Certain film rollers in a coating machine are trimmed level at their front end. The roller's axle is screwed into an upright plate behind; this part reaches forward from the plate and carries the trimming block.

- Datum: the plate's front face and the roller's axis.
- The plate has a seat 3 deep and 36.08 wide, from 96 below the axis to 30 above, with corner radii of 6.
- The axle's M20 thread passes through this part into the plate. Its 38 mm collar presses on this part 17 in front of the plate.
- The roller, 80 across, turns between 85 and 285 in front. Trimming moves its front end by up to 2, up or down.
- Under some of the rollers the film runs between roller and this part, at its lowest 41.6 below the axis.
- The block's rear face is 287 in front, and 36 wide. Two M5 screws, 10 to each side and 55 below the axis, reach 12 into this part.
- The film loads the block with 130 N, and trimming adds up to 80 N. Sag under the film's load: below 0.2.
- 60 a year.

Sag decides the shape. A bar 36 wide and 18 deep all along would sink by 130 x 278³ / (3 x 69,000 x 17,500) = 0.8 mm. The arm therefore deepens from 18 mm at the block to 44 at the plate, which brings the sag to an estimated 0.1 mm, still to be tested. Stress is only about 5 N/mm² with the trimming force added.

All the added depth is underneath. The top stays level, 46 mm below the axis, and clears the roller by 6 and the film under it by 4.4. With the roller trimmed down by 2, that leaves 4 and 2.4.

At the rear the arm ends in a foot 20 thick and 114 high. It lies 3 mm deep in the plate's seat, whose sides stop it from turning, and the axle's collar clamps it. It ends 6 mm short of the seat at top and bottom, so its square corners clear the radii. A 20.5 hole passes the axle's thread.

It is milled from 6061 plate in one outline, with a 12 mm radius where arm and foot meet. The M5 holes are drilled and tapped in a jig.

CAD program (CadQuery, mm):

```python
"""Roller stirrup. A beam of 1400 N/mm at its front end, which carries the trimming block. Its foot lies in a seat of the plate, under the axle's collar.

x and z are counted from the roller's axis. y runs toward the plate, whose front face is at y = 465.
"""

import cadquery as cq

WALL = 465
RECESS = 3
WEB_Y = 280
FACE = 200
FACE_0 = WEB_Y - FACE / 2
PILOT_D = 20
TAKE_UP_W, TAKE_UP_Y, TAKE_UP_FOOT = 36, (FACE_0 - 18, FACE_0 - 2), -64
BEAM_TOP, BEAM_TOE, BEAM_FACE = -46, 24, WALL - 17  # the arm's top, the foot's top and the foot's front face
BEAM_HEEL = {"Roller stirrup": -90, "Slim roller stirrup": -66}  # the foot's lower end; the slim stirrup is another part
TAKE_UP_SCREWS = [(x, (TAKE_UP_FOOT + BEAM_TOP) / 2) for x in (-10, 10)]

heel = BEAM_HEEL["Roller stirrup"]

nose, rear, toe = TAKE_UP_Y[1], WALL + RECESS, BEAM_TOE
corners = [(nose, TAKE_UP_FOOT), (BEAM_FACE, heel), (rear, heel), (rear, toe), (BEAM_FACE, toe), (BEAM_FACE, BEAM_TOP), (nose, BEAM_TOP)]

stirrup = (
    cq.Workplane("YZ")
    .polyline(corners)
    .close()
    .extrude(TAKE_UP_W / 2, both=True)
    .edges("|X")
    .edges(cq.selectors.NearestToPointSelector((0, BEAM_FACE, BEAM_TOP)))
    .fillet(12)
)

pilot = cq.Workplane("XZ", origin=(0, rear, 0)).circle((PILOT_D + 0.5) / 2).extrude(rear - BEAM_FACE)
screws = cq.Workplane("XZ", origin=(0, nose, 0)).pushPoints(TAKE_UP_SCREWS).circle(5 / 2).extrude(-16)

result = stirrup.cut(pilot).cut(screws)
```
